A sterile, single-use funnel for 200 ml samples, marked in steps of 50 ml. It goes onto a steel head by hand, seals on the membrane lying there, and comes off again, each with less than 50 N.

Heights are above the head's flat rim, which is 56 mm across. A round table, 50 mm in diameter, rises 11 mm from it. Round the table runs a groove, 49 mm in diameter, from 1.5 to 4 mm. The 47 mm membrane's upper face lies at 10.55 mm. Only its part outside 38.3 mm diameter rests on solid steel, and flats 22 mm from the axis leave its edge bare on two sides.

Seen from above, a neighbouring handle can come within 76 mm of the funnel's axis, and 25 mm must stay free for fingers. A hand may press 40 N on one side of the funnel's edge. 1,000 a year.

Grip and seal both come from thin, springy plastic, so the funnel is moulded in medical PP with 1 mm walls.

A skirt about 0.7 mm thick slides over the table. Three arcs of bead, 45° each, snap into the groove, and the skirt gives between them. The bead's ramp bears under the groove's upper edge and pulls the funnel down. The skirt stops 0.4 mm above the rim, so nothing else takes that pull.

Inside, a 0.45 mm lip lands on the membrane at 39.2 to 40 mm diameter, over solid steel and inside the bare flats. It is moulded 0.3 mm too low and springs up by that much.

The wall widens upwards for draft and pouring, to a 100 mm brim that leaves 26 mm to the neighbour's handle. At 78.5 mm high there is 13 mm above the 200 ml mark. Snapping on and off, estimated at 25 and 37 N, and a 40 N push on the brim are to be tested.

The model, in build123d:

```python
"""Cup funnel."""

from build123d import *

SEAT_DEPTH = 0.6
MEMBRANE_T = 0.15
TABLE_D = 50
LIP_D, LIP_SQUEEZE, SKIRT_PLAY, SKIRT_WALL, SKIRT_GAP = 39.2, 0.3, 0.4, 0.75, 0.4  # the lip and skirt at the funnel's foot
CUP_HEAD_H = 25
CUP_RIM_Z = 14
SNAP_Z = 18
SNAP_BEAD = 0.6
SNAP_ARC = 45
CUP_H, CUP_LOW_D, CUP_TOP_D, CUP_BRIM_D, CUP_WALL, CUP_NECK, CUP_KNEE, CUP_STEP = 78.5, 69.5, 78.5, 100, 1, 16, 18.5, 71
CUP_MARKS = (28, 41, 53.4, 65.2)  # 50, 100, 150 and 200 ml
CUP_SEAT_Z = CUP_HEAD_H - SEAT_DEPTH
CUP_LIP_Z = CUP_SEAT_Z + MEMBRANE_T - LIP_SQUEEZE - CUP_RIM_Z


def shape(points, plane=Plane.XY):
    """A polygon; a third number rounds that corner."""
    with BuildSketch(plane) as s:
        Polygon(*[p[:2] for p in points], align=None)
        for x, y, r in (p for p in points if len(p) == 3):
            fillet(s.vertices().sort_by_distance((x, y, 0))[0], r)
    return s.sketch


def profile(points):
    """The half section of a round piece, from (diameter, z) points."""
    return shape([(d / 2, *rest) for d, *rest in points], Plane.XZ)


def lip(bore, tip, rise, t):
    """Profile points of the sprung lip that presses the membrane's edge, drawn as moulded: from its root, round the tip and back."""
    return [(bore, tip + rise + t), (LIP_D, tip + t), (LIP_D, tip), (LIP_D + 0.8, tip), (bore - 1.2, tip + rise - 0.2), (bore, tip + rise - 1)]


def beads(bore, edge, height, arc, lead):
    """A snap bead in three arcs, between which the skirt gives. Their ramps bear under the groove's edge and draw the lip down."""
    crest = edge - 0.2
    with BuildPart() as p:
        with PolarLocations(0, 3, -arc / 2):
            add(revolve(profile([(bore + 0.3, crest + 2 * height + 0.3), (bore - 2 * height, crest), (bore + 0.3, crest - lead)]), Axis.Z, arc, mode=Mode.PRIVATE))
    return p.part


def marks(heights, low, high):
    """Volume marks on a wall that runs from low to high, each (diameter, z)."""
    with BuildPart() as p:
        for z in heights:
            d = low[0] + (high[0] - low[0]) * (z - low[1]) / (high[1] - low[1])
            revolve(profile([(d - 0.4, z - 0.6), (d + 0.35, z), (d + 0.35, z + 0.3), (d - 0.4, z + 0.9)]), Axis.Z, 20)
    return p.part


w, bore, knee, step, under = CUP_WALL, TABLE_D + SKIRT_PLAY, CUP_KNEE, CUP_STEP, CUP_TOP_D - 1
with BuildPart() as p:
    revolve(profile([
        (bore + 0.5, SKIRT_GAP), (bore + 2 * SKIRT_WALL, SKIRT_GAP),  # clear of the head's rim, so that the bead draws the lip down
        (bore + 2 * SKIRT_WALL + 0.3, CUP_NECK, 0.5), (CUP_LOW_D, knee, 4), (under, step), (under + 0.7, step + 0.5),
        (CUP_TOP_D, CUP_H - w, 0.5), (CUP_BRIM_D, CUP_H - w), (CUP_BRIM_D, CUP_H), (CUP_TOP_D - 2 * w, CUP_H, 1.5),
        (under + 0.7 - 2 * w, step + 0.8), (under - 2 * w, step + 0.3), (CUP_LOW_D - 2 * w, knee + 0.8, 3), (bore + 0.1, CUP_NECK + 0.8, 1.2),
        *lip(bore - 0.1, CUP_LIP_Z, 1.6, 0.45), (bore + 0.1, SKIRT_GAP + 0.6)]), Axis.Z)
    add([beads(bore, SNAP_Z - CUP_RIM_Z, SNAP_BEAD, SNAP_ARC, 2.6), marks(CUP_MARKS, (CUP_LOW_D, knee), (under, step))])

result = p.part
```
